- Job: carries one corner of a field carrier's load deck, and holds an emergency stop switch.
- Datum: the post's lower end and its vertical axis.
- Two portal plates, 100 mm apart, are welded to opposite sides from 0 to 153 mm up. A strip between them meets the inboard side at the top of that joint.
- A 100 × 100 mm cap is welded on at 360 mm and closes the top.
- The switch comes ready-mounted on a 70 × 70 mm plate for the outboard side, centred 308 mm up, with four M4 screws on 52 × 52 mm. Behind the plate it is 29 mm across its nut and 40 mm deep. Its 6 mm cable leaves downwards.
- Load at the top: 1.75 kN down, and 0.64 kN sideways in a hard stop.
- Outdoors, mud and rain. 160 a year.

The portal plates are 100 mm apart, so a 100 mm square tube meets both without packing, and its hollow takes the switch and the cable. I saw it 360 mm long from S355 with a 3 mm wall. Strength isn't the issue: 0.64 kN at 207 mm above the portal gives 132 N m, about 4 MPa.

The switch decides the rest. Once the cap is welded on, nobody can hold a nut inside, so everything has to go in from outside. A 36 mm hole passes the 29 mm nut with 3.5 mm to spare all round, and the 70 mm plate covers it. Four M4 threads are tapped straight into the wall. Its 3 mm give about four turns, enough for a plate that is pushed against the post in use. The open lower end lets the cable out. Powder coating follows welding, with the threads masked.

The part in build123d (millimetres):

```python
"""Stop post."""

from build123d import *

SIDES = (-1, 1)  # either side of a hole pattern's middle
CORNERS = [(a, b) for a in SIDES for b in SIDES]
POST = 100
POST_WALL = 3
POST_TOP = 802
POST_Z = 442
POST_L = POST_TOP - POST_Z
STOP_Z = 750
STOP_SCREWS = (52, 52)
STOP_HOLE = 36
UP = (Align.CENTER, Align.CENTER, Align.MIN)
CUT = Mode.SUBTRACT


def place(x, y, z, z_dir=(0, 0, 1), x_dir=None):
    """Where a piece stands, and the way that its own Z and X point."""
    return Plane((x, y, z), x_dir or ((0, 1, 0) if z_dir[0] else (1, 0, 0)), z_dir).location


def grid(spacing, at=(0, 0)):
    """The corners of a hole pattern; two holes where one spacing is zero."""
    return sorted({(at[0] + a * spacing[0] / 2, at[1] + b * spacing[1] / 2) for a, b in CORNERS})


def turned(*section):
    """A round body about Z from its half section, corner by corner as (radius, z)."""
    with BuildPart() as part:
        with BuildSketch(Plane.XZ):
            Polygon(*section, align=None)
        revolve(axis=Axis.Z)
    return part.part


def ring(bore, outside, width, z=0):
    return turned((bore / 2, z), (outside / 2, z), (outside / 2, z + width), (bore / 2, z + width))


def rod(d, z0, z1):
    return ring(0, d, z1 - z0, z0)


def tube(w, h, wall, length, holes=()):
    """Hollow section along Z. holes: (diameter, z, faces), each face an angle about Z, 0 for +X."""
    with BuildPart() as part:
        with BuildSketch():
            RectangleRounded(w, h, 2 * wall)
            RectangleRounded(w - 2 * wall, h - 2 * wall, wall, mode=CUT)
        extrude(amount=length)
        for d, z, faces in holes:
            with Locations(*[Rot(0, 0, face) * Pos(0, 0, z) * Rot(0, 90, 0) for face in faces]):
                Cylinder(d / 2, max(w, h), align=UP, mode=CUT)
    return part.part


def make_post():
    return tube(POST, POST, POST_WALL, POST_L)


STOP_FACE = place(POST / 2, 0, STOP_Z - POST_Z, (1, 0, 0))

with BuildPart() as part:
    add(make_post())
    with Locations(STOP_FACE):
        add(rod(STOP_HOLE, -POST_WALL, 0), mode=CUT)
        with Locations(*grid(STOP_SCREWS)):
            add(rod(4, -POST_WALL, 0), mode=CUT)

result = part.part
```
